Design the lower half of the mount for a battery tug's drive axle. The axle carries two square rubber sleeves, each 50 x 50 mm outside with 5.5 mm corner radii, 40 mm long and with a 4 mm wall at the middle of each side. Above each sleeve is a fixed flat seat, 24.4 mm over the axle's centre, with M10 threads 49 mm ahead of and behind it.

Your part must hold the sleeve up against that seat, squeeze the rubber by 15%, and stop the axle housing from turning. At full drive each mount takes 74 N m. The drive unit is lifted in from below and must come out again for service. Water and road grit reach everything here. Two per machine makes 1,200 a year.

A square sleeve can't turn in a square pocket, so I fold a strap to that shape. It is 5 mm S235, 40 mm wide like the sleeve, laser cut with four bends, stiffened by two welded ribs and powder coated.

The pocket is 50 mm wide and 48.8 mm deep. When the ears meet the seat, the sleeve has lost 1.2 mm, or 0.6 mm from each 4 mm wall. That is the 15%, set by metal contact and not by the fitter's torque. The 5 mm inside bends suit the sleeve's corners.

The ears reach 64 mm each way. Their holes are drilled after bending, because four bends would add up to too much scatter. At 12 mm they still leave play for M10.

If the bolts took all 74 N m, each would see 74 / 0.098 = 755 N. At 19 mm from the leg, that would bend a plain 5 mm ear to about 86 MPa.

The squeezed rubber pulls harder. Gripped dry, a 42 x 40 mm pad of 50 Shore A, 4 mm thick, has a compression modulus near 23 MPa. The 15% then takes 23 x 0.15 x 1,680 = 5.8 kN, or 2.9 kN a bolt. With the torque that makes 3.7 kN and about 420 MPa in a plain ear, and S235 yields at 235 MPa. So plain ears would bend for good when the bolts are tightened. The rubber's pull may even be twice that, because the pocket's sides shut it in and its hardness isn't given.

That is why the strap has two ribs of 5 mm S235, 25 mm deep. They are welded on edge to its outside, flush with its two long edges, and follow it from ear tip to ear tip. That raises its section modulus from 167 to about 2,000 mm³. At twice the rubber's pull a bolt sees 6.6 kN, and the ear 6,600 x 19 / 2,000 = 63 MPa. The middle of the strap, with 38.5 mm from each bolt to the centre of half the pad, sees 5,800 x 38.5 / 2,000 = 112 MPa. The ribs leave 30 mm between them for the bolt heads, and go on before the holes are drilled. Past the bolts the ear has no more bending to carry, so there they taper off.

The part in build123d (millimetres):

```python
"""Axle clamp. Holds the axle's square rubber sleeve up against the seat, and so takes the drive's torque.
Origin: the middle of the strap's underside, 29.4 mm below the axle's centre; x runs along the axle, z up to the seat."""

from math import radians, tan
from build123d import *

T_COVER = 1.5
T_SKID = 2
T_BOX = 3
T_FRAME = 5
BEND_R = {T_COVER: 2, T_SKID: 2, T_BOX: 3, T_FRAME: 5}
CLEAR = {3: 3.4, 4: 4.5, 5: 5.5, 6: 6.6, 8: 9, 10: 11, 12: 13.5}
SLEEVE = 50
SLEEVE_W = 40
CLAMP_BOLT_Y = 49
CLAMP_HALF = 64
CLAMP_RIB = 25  # depth of the ribs that keep the squeezed rubber from bending the ears
SLEEVE_SEAT = SLEEVE / 2 - 0.6  # the clamp squeezes the 4 mm rubber by 15%
CUT = Mode.SUBTRACT


def swung(point, axis, angle):
    return axis.position + (point - axis.position).rotate(axis, angle)


def setback(t, angle=90, r=None):
    """From the outside corner of a bend to where the flat begins."""
    return ((r or BEND_R[t]) + t) * tan(radians(abs(angle)) / 2)


def flange(sheet, a, b, angle, shape, t, relief=0, r=None):
    """Edge flange on the sheet that lies on the plane, along its outside corner from a to b (metal on the right); a positive angle folds up.
    shape: its length, or its outline from b round to a, in its own plane or in space. relief: how far past a and b the edge is cut back.
    r: the inside radius, if not the usual one. Gives the flange's plane: origin at a, x along the bend, y away from it."""
    r = r or BEND_R[t]
    a, b = (sheet.from_local_coords(p) for p in (a, b))
    along, width, back = (b - a).normalized(), (b - a).length, setback(t, angle, r)
    edge = Plane(a, along, sheet.z_dir)
    with BuildSketch(edge) as strip:
        with Locations((width / 2, 0)):
            Rectangle(width + 2 * relief, 2 * back)
    extrude(strip.sketch, t, sheet.z_dir, mode=CUT)
    axis = Axis(edge.from_local_coords((0, -back, t + r if angle > 0 else -r)), along if angle > 0 else -along)
    with BuildSketch(Plane(edge.from_local_coords((0, -back, 0)), along, -edge.y_dir)) as section:
        Rectangle(width, t, align=Align.MIN)
    revolve(section.sketch, axis, abs(angle))
    turned = Plane(swung(edge.from_local_coords((0, -2 * back, 0)), axis, abs(angle)), along, sheet.z_dir.rotate(axis, abs(angle)))
    outline = [(width, shape), (0, shape)] if isinstance(shape, (int, float)) else [flat(turned, p) for p in shape]
    with BuildSketch(turned) as leg:
        Polygon((0, back), (width, back), *outline, align=None)
    extrude(leg.sketch, t, turned.z_dir)
    return turned


def flat(plane, point):
    """A point in space as seen on a plane; one that is given in the plane stays."""
    return tuple(plane.to_local_coords(Vector(point)))[:2] if len(tuple(point)) == 3 else point


def pierce(sheet, spots, d, t):
    """Round holes through the sheet that lies on the plane."""
    with BuildSketch(sheet) as holes:
        with Locations(*[flat(sheet, p) for p in spots]):
            Circle(d / 2)
    extrude(holes.sketch, t, sheet.z_dir, mode=CUT)


t, half, height = T_FRAME, SLEEVE / 2 + T_FRAME, 2 * SLEEVE_SEAT + T_FRAME
with BuildPart() as clamp:
    with BuildSketch():
        Rectangle(SLEEVE_W, 2 * half)
    extrude(amount=t)
    for s in (1, -1):
        leg = flange(Plane.XY, (-s * SLEEVE_W / 2, s * half), (s * SLEEVE_W / 2, s * half), 90, height, t)
        ear = flange(leg, (0, height), (SLEEVE_W, height), -90, CLAMP_HALF - SLEEVE / 2, t)
        pierce(ear, [(0, s * CLAMP_BOLT_Y, 0)], CLEAR[10] + 1, t)
    # Two ribs on edge, in (y, z). Their inner edge is drawn inside the strap's metal, so that they fuse with it.
    back = setback(t)
    right = [(half - back, t / 2), (half - t / 2, back), (half - t / 2, height - back), (half - t + back, height - t / 2), (CLAMP_HALF, height - t / 2),
             (CLAMP_HALF, height - t), (half + CLAMP_RIB, height - t - CLAMP_RIB), (half + CLAMP_RIB, -CLAMP_RIB)]
    with BuildSketch(*[Plane.YZ.offset(x) for x in (-SLEEVE_W / 2, SLEEVE_W / 2 - t)]):
        Polygon(*[(-y, z) for y, z in right], *right[::-1], align=None)
    extrude(amount=t)

result = clamp.part
```
